- Links a guide rod to the spring-hung socket of a roughness tester's probe, below it.
- Datum: upright plane x = 0 that the spring lies against, probe centre y = 0, work z = 0 (mm).
- Rod: 4 diameter, axis z 21, ending at x 6, with a flat on top centred on x 3.
- Spring: M2 screws at y ±2.2, z 11.9, from the front.
- Socket: pivots about x -4, z 7.4. Its flat underside is at z 4.1 from x -32.5 to -10.5. It must drop only 0.25 at x -27, and this stop must be adjustable.
- The socket's 3 mm tail, axis z 5.4, reaches x 2. It runs free but must be caught, within 0.5, when the probe is knocked.
- Passes through a slot 11.5 wide, and must clear the work.
- The probe's lead runs along x and is tied against the -y side at about z 21.
- Pull of 3.6 N when the probe is unplugged.
- 1,500 a year.

The part has to hold the rod and reach forward under the socket, so it is an L: an upright 6 mm thick and a tongue 30 mm long. One piece keeps the stop in a fixed relation to the spring's seat. I mill it from 6061 flat bar, 10 mm wide, which leaves 0.75 mm on each side in the slot.

The tongue is 2.4 mm thick. Its underside is 1 mm above the work and its top 0.7 mm below the socket. An M2 set screw through it at x -27 makes the adjustable stop. A 3 mm radius joins tongue and upright.

The tail runs in a 3.8 mm hole, so it has 0.4 mm all round and then bears, which spares the spring.

The upright goes on to z 29, 8 mm above the rod's axis, to give thread for an M3 set screw on the flat. A 3.5 mm cross hole at z 16, below the lead, takes the cable tie, which closes over the top once the set screw is tight.

The part in OpenSCAD (millimetres):

```openscad
// Carrier. A set screw in its tongue stops the pickup's fall; under a knock the sleeve's tail bears in its hole and spares the leaf.

$fn = 96;

AXIS_Z = 21;
ROD_D = 4;
CARRIER = [6, 10];
CARRIER_Z = [1, 29];
TIE_Z = 16;
TIE_D = 3.5;
TONGUE_L = 30;
TONGUE_Z = 3.4;
TONGUE_R = 3;
STOP_X = -27;
LEAF_YS = [-2.2, 2.2];
LEAF_HOLE_Z = 4.5;
LEAF_Z = 7.4;
TRUNK_Z = 5.4;
TAIL_HOLE = 3.8;

thick = CARRIER[0];
wide = CARRIER[1];
sole = CARRIER_Z[0];
top = CARRIER_Z[1];
eps = 0.01;

// The turns that point a hole into the face that looks along a way.
FROM_LEFT = [0, 90, 0];    // -X
FROM_RIGHT = [0, -90, 0];  // +X
FROM_BACK = [90, 0, 0];    // +Y
FROM_BELOW = [0, 0, 0];    // -Z
FROM_ABOVE = [180, 0, 0];  // +Z

// Sinks holes into a face, a little past both ends.
module holes(turn, points, d, depth) {
    for (point = points)
        translate(point)
            rotate(turn)
                translate([0, 0, -eps])
                    cylinder(d = d, h = depth + 2 * eps);
}

module side() {
    offset(r = -TONGUE_R)
        offset(delta = TONGUE_R)
            polygon([
                [-TONGUE_L, sole], [thick, sole], [thick, top],
                [0, top], [0, TONGUE_Z], [-TONGUE_L, TONGUE_Z]
            ]);
}

module carrier() {
    difference() {
        rotate([90, 0, 0])
            linear_extrude(height = wide, center = true)
                side();

        holes(FROM_LEFT, [[0, 0, AXIS_Z]], ROD_D, thick);
        holes(FROM_LEFT, [for (y = LEAF_YS) [0, y, LEAF_Z + LEAF_HOLE_Z]], 2, thick);
        holes(FROM_RIGHT, [[thick, 0, TRUNK_Z]], TAIL_HOLE, thick + TONGUE_R);
        holes(FROM_ABOVE, [[thick / 2, 0, top]], 3, top - AXIS_Z);
        holes(FROM_BELOW, [[STOP_X, 0, sole]], 2, TONGUE_Z);
        holes(FROM_BACK, [[thick / 2, wide / 2, TIE_Z]], TIE_D, wide);
    }
}

carrier();
```
